A gripper shows its state by a lit stripe all round its body. The stripe is also where the upper and lower shell of the housing meet.

Requirements for the stripe:

- The shells' rims face each other across a gap of 6 mm. Both are 192 × 86 mm outside with 10 mm corners, and their walls are 2.4 mm thick.
- Lamps on a circuit board inside the lower shell light it from within; the light must be even enough to read from every side. The board, 62 × 72 mm, lies at one end, some 30 mm below the stripe. The gripper's gear case, 44 mm long and 76 mm wide, stands across the middle and reaches from below the stripe to above it.
- It has to line the two shells up with each other. Each shell is screwed to the mechanism inside, which sets the gap.
- The inside must stay open for the gripper's mechanism, at least 180 × 77 mm.
- Hands touch it, and it gets knocked with the gripper.
- 0 to 50 °C.

Planned quantity: 2,000 a year.

The stripe must pass light and survive knocks, so it is a translucent polycarbonate ring, moulded in one piece. A joint in it would show as a dark line.

The visible part fills the 6 mm gap and stands 0.5 mm proud of the shells, 193 × 87 mm. Being proud, it hides small differences between the two rims and can be seen at a flat angle.

Above and below, a lip 1.2 mm thick and 2.5 mm high reaches inside the shells' walls with 0.15 mm of play. These lips line the shells up. The ring itself needs no fastening, since the lips keep it between the shells. Ring and gap are both 6 mm high, so it may have a little play there.

Everything is drafted by 1° away from the middle, outside and inside, so the mould parts there and both halves pull off straight. At that middle plane the ring is thickest, a little over 4 mm. The clear opening is about 184 × 78 mm.

One board can't light the stripe all round. The gear case leaves only about 1 mm to the ring on each long side, so hardly any light gets past it, and with that board alone the last 74 mm of the stripe's length, at the end away from it, stay dark. I therefore ask the board's designer for a second board with lamps behind the case, no larger than the first and at the same height. Four M3 threads for its posts, a mirror image of the first board's, are asked of the mechanism's designer. Thin wires can feed it through the 2 mm between case and lower shell; the ring suits both boards as it is. Right beside the case, 44 mm of each long side stay dim even then; from there the stripe is read by the lit 74 mm at either end. Until the second board is agreed, the stripe can't be read from every side, and the gripper shouldn't be made.

The part in CadQuery (millimetres):

```python
"""Light band. A translucent ring between the shells, to be lit from a board at either end; its lips line the shells up."""

import cadquery as cq

MOULD_DRAFT = 1
SHELL_L = 192
SHELL_W = 86
SHELL_CORNER = 10
SHELL_WALL = 2.4
LIGHT_TOP, LIGHT_FOOT, LIGHT_PROUD = -17, -23, 0.5
LIGHT_LIP, LIGHT_LIP_H = 1.2, 2.5


def drafted_block(length, width, corner, z_root, z_tip, draft=MOULD_DRAFT):
    """A block with round upright corners that narrows from z_root to z_tip."""
    outline = cq.Sketch().rect(length, width).vertices().fillet(corner)
    return (
        cq.Workplane("XY", origin=(0, 0, z_root))
        .placeSketch(outline)
        .extrude(z_tip - z_root, taper=draft)
    )


def light_band_rooms():
    """The room inside the band, above and below its middle."""
    inset, middle = SHELL_WALL + 0.15 + LIGHT_LIP, (LIGHT_TOP + LIGHT_FOOT) / 2
    return drafted_block(
        SHELL_L - 2 * inset, SHELL_W - 2 * inset, SHELL_CORNER - inset, LIGHT_FOOT - LIGHT_LIP_H, middle
    ).mirror("XY", (0, 0, middle), union=True)


inset, middle = SHELL_WALL + 0.15, (LIGHT_TOP + LIGHT_FOOT) / 2
band = drafted_block(
    SHELL_L + 2 * LIGHT_PROUD, SHELL_W + 2 * LIGHT_PROUD, SHELL_CORNER + LIGHT_PROUD, middle, LIGHT_TOP
)
lip = drafted_block(
    SHELL_L - 2 * inset, SHELL_W - 2 * inset, SHELL_CORNER - inset, LIGHT_TOP, LIGHT_TOP + LIGHT_LIP_H
)

result = band.union(lip).mirror("XY", (0, 0, middle), union=True).cut(light_band_rooms())
```
